Two battery cables are soldered to a round power board in a drone. When somebody pulls a plug, the solder must not feel it. This is the lower half of a clamp for the cables; an upper half presses down on it. Datum: the board's centre and top face.

- Four leads, 5.5 mm across in soft rubber, run outward in pairs at 45° and 135°, 6 mm apart in a pair.
- M3 screws at radius 35, at 0°, 90° and 180°, also hold the board.
- Solder joints, up to 1 mm high, lie at radius 34, at 8.5° and 24.3° either side of each pair's line.
- The plate above is at 18.4 mm; both halves and the screw heads share that room.
- It must insulate. 100 a year.

The three screws lie on a half circle that also crosses both pairs of leads, so the saddle is a half ring on that 35 mm radius, 8 mm wide, with a 3.4 mm hole at each screw.

Its top has four half-round grooves of 5 mm diameter. With the same in the upper half, each 5.5 mm lead is squeezed by 0.5 mm, and the grip is in the rubber, not in the solder.

The solder joints lie right underneath. Eight channels, 6 mm wide and 1.2 mm deep, cross the underside over them, so the saddle rests on bare board. It is 5.4 mm thick, which leaves 1.7 mm where a groove passes over a channel, and two such halves with their screw heads stay well below the plate above.

Grooves on one face and channels on the other suit printing, and PA12 insulates.

CAD program (build123d, mm):

```python
"""Lead saddle, drawn upside down: z = 0 is its grooved top, at the leads' middle, and the face with the channels, at z = 5.4, lies on the board."""

import math
from build123d import *

CLEAR = {2: 2.4, 2.5: 2.9, 3: 3.4, 4: 4.5}  # clearance holes
BOARD_D = 80
BOARD_POSTS_R = 35
CLAMP_W, CLAMP_T, CLAMP_GROOVE_D, CLAMP_PITCH, SOLDER_ROOM = 8, 5.4, 5, 6, (6, 1.2)  # the pack leads' strain relief
ESC_PADS = ((31, -14), (33.5, -5), (33.5, 5), (31, 14))
PACK_DIAGONALS = (135, 45)
DOWN = (Align.CENTER, Align.CENTER, Align.MAX)


def polar(r, angle):
    return r * math.cos(math.radians(angle)), r * math.sin(math.radians(angle))


def ring_of(pcd, count=4, start=45):
    return [polar(pcd / 2, start + 360 * k / count) for k in range(count)]


def facing(origin, normal, x_dir=None):
    return Plane(origin, x_dir=x_dir, z_dir=normal)


def holes(face, spots, d, depth):
    """Holes into the part being built, from a plane whose normal points out of it."""
    with Locations(*[face.location * Pos(*spot) for spot in spots]):
        Cylinder(d / 2, depth, align=DOWN, mode=Mode.SUBTRACT)


def level(z):
    return Plane.XY.offset(z)


BOARD_POSTS = ring_of(2 * BOARD_POSTS_R, start=0)
saddle = True

with BuildPart() as jaw:
    with BuildSketch():
        with BuildLine(mode=Mode.PRIVATE) as middle:
            CenterArc((0, 0), BOARD_POSTS_R, 0, 180)
        SlotArc(middle.wire(), CLAMP_W)
    extrude(amount=CLAMP_T)
    holes(level(CLAMP_T), BOARD_POSTS[:3], CLEAR[3], CLAMP_T)
    for a in PACK_DIAGONALS:
        holes(facing((*polar(BOARD_D / 2, a), 0), (*polar(1, a), 0), (*polar(1, a + 90), 0)), ring_of(CLAMP_PITCH, 2, 0), CLAMP_GROOVE_D, 2 * CLAMP_W)
        if saddle:
            with Locations(*[Rot(0, 0, a + math.degrees(math.atan2(across, out))) * Pos(BOARD_POSTS_R, 0, CLAMP_T) for out, across in ESC_PADS]):
                Box(2 * CLAMP_W, *SOLDER_ROOM, align=DOWN, mode=Mode.SUBTRACT)

result = jaw.part
```
